When a robot motor loses power, a lined disc is clamped and must stop the shaft. This part links the disc to the shaft and lets it slide.

Datum: a shoulder on the shaft, 36 mm across; distances run rearward.

- Shaft: 29.98 mm, key 8 x 7 x 18 mm centred at 10, its top 18 mm from the axis. A circlip sits at 20.
- Disc: internal involute spline, module 2, 30 teeth, 20 degrees, from 1.2 to 9.2. It slides a few tenths of a millimetre, and is pushed on blind from the rear.
- Armature: a plate that stands still, bore 54 mm, from 12.2 to 19.8. It must never be touched.

Greatest torque: 57 Nm, either way. The air is dry, with some lining dust, up to 130 °C. One per motor, 3,000 a year.

The disc needs teeth 64 mm across, but the armature behind it has a 54 mm bore, so the hub has two diameters. The spline takes the front 10 mm, and a 46 mm neck fills the rest up to the circlip. That leaves 4 mm round the neck and 2.2 mm between the teeth and the armature.

The neck also serves the hob. The tooth roots lie at 55 mm, so the cutter runs out freely over it.

At 57 Nm the key carries 57 / 0.015 = 3.8 kN on a flank 3 mm high and 10 mm long, or 127 MPa. C45 bears that without hardening. On the spline the load is only 1.9 kN over 30 teeth.

The rear end of the teeth has a 1.5 mm chamfer, since the disc arrives there unseen. The keyway is broached and the piece blackened against rust.

The part in build123d (millimetres):

```python
"""Brake hub. Z runs forward from its rear face, at the circlip; the shaft's shoulder is at z = 20."""

from math import acos, cos, hypot, pi, radians, sin, tan
from build123d import *

LEAD_IN = 0.5
PRESSURE_ANGLE = 20
BACKLASH = 0.06
SPLINE_MODULE, SPLINE_TEETH, SPLINE_L = 2, 30, 10
SPLINE_D = SPLINE_MODULE * (SPLINE_TEETH + 2)
HUB_L = 20
HUB_BORE = 30
HUB_NECK_D = 46
HUB_KEY = dict(w=8, h=7, l=18, sunk=4, over=3.3)  # DIN 6885 A


def chamfered(contour):
    """Points (diameter, station) of a turned contour; a third number chamfers that corner."""
    points = []
    for k, (d, z, *size) in enumerate(contour):
        if not size:
            points.append((d, z))
            continue
        for d1, z1, *_ in (contour[k - 1], contour[(k + 1) % len(contour)]):
            share = size[0] / hypot((d1 - d) / 2, z1 - z)
            points.append((d + (d1 - d) * share, z + (z1 - z) * share))
    return points


def half_section(contour):
    with BuildSketch(Plane.XZ) as section:
        with BuildLine():
            Polyline([(d / 2, z) for d, z in chamfered(contour)], close=True)
        make_face()
    return section.sketch


def tooth_gap(module, teeth, shift, backlash):
    """One gap of an involute gear, about the X axis."""
    pitch_r, alpha = module * teeth / 2, radians(PRESSURE_ANGLE)
    base_r, root_r, over_r = pitch_r * cos(alpha), pitch_r + module * (shift - 1.25), pitch_r + module * (shift + 1.2)
    foot_r = max(base_r, root_r + 0.1 * module)
    half_gap = (module * (pi / 2 - 2 * shift * tan(alpha)) + backlash) / (2 * pitch_r)

    def flank(r):
        roll = acos(min(base_r / r, 1))
        angle = half_gap + tan(roll) - roll - tan(alpha) + alpha
        return r * cos(angle), r * sin(angle)

    with BuildSketch() as gap:
        with BuildLine():
            ThreePointArc(flank(foot_r), flank((2 * foot_r + over_r) / 3), flank(over_r))
            Polyline((root_r, 0), (root_r, flank(root_r)[1]), flank(foot_r))
            Line(flank(over_r), (flank(over_r)[0], 0))
            mirror(about=Plane.XZ)
        make_face()
    return gap.sketch


HUB_CONTOUR = [(HUB_BORE, 0, LEAD_IN), (HUB_NECK_D, 0, LEAD_IN), (HUB_NECK_D, HUB_L - SPLINE_L), (SPLINE_D, HUB_L - SPLINE_L, 1.5), (SPLINE_D, HUB_L, LEAD_IN), (HUB_BORE, HUB_L, LEAD_IN)]

with BuildPart() as hub:
    revolve(half_section(HUB_CONTOUR), Axis.Z)
    with BuildSketch():
        with PolarLocations(0, SPLINE_TEETH):
            add(tooth_gap(SPLINE_MODULE, SPLINE_TEETH, 0, 2 * BACKLASH))
        Rectangle(HUB_BORE / 2 + HUB_KEY["over"], HUB_KEY["w"], align=(Align.MIN, Align.CENTER))
    extrude(amount=HUB_L, mode=Mode.SUBTRACT)

result = hub.part
```
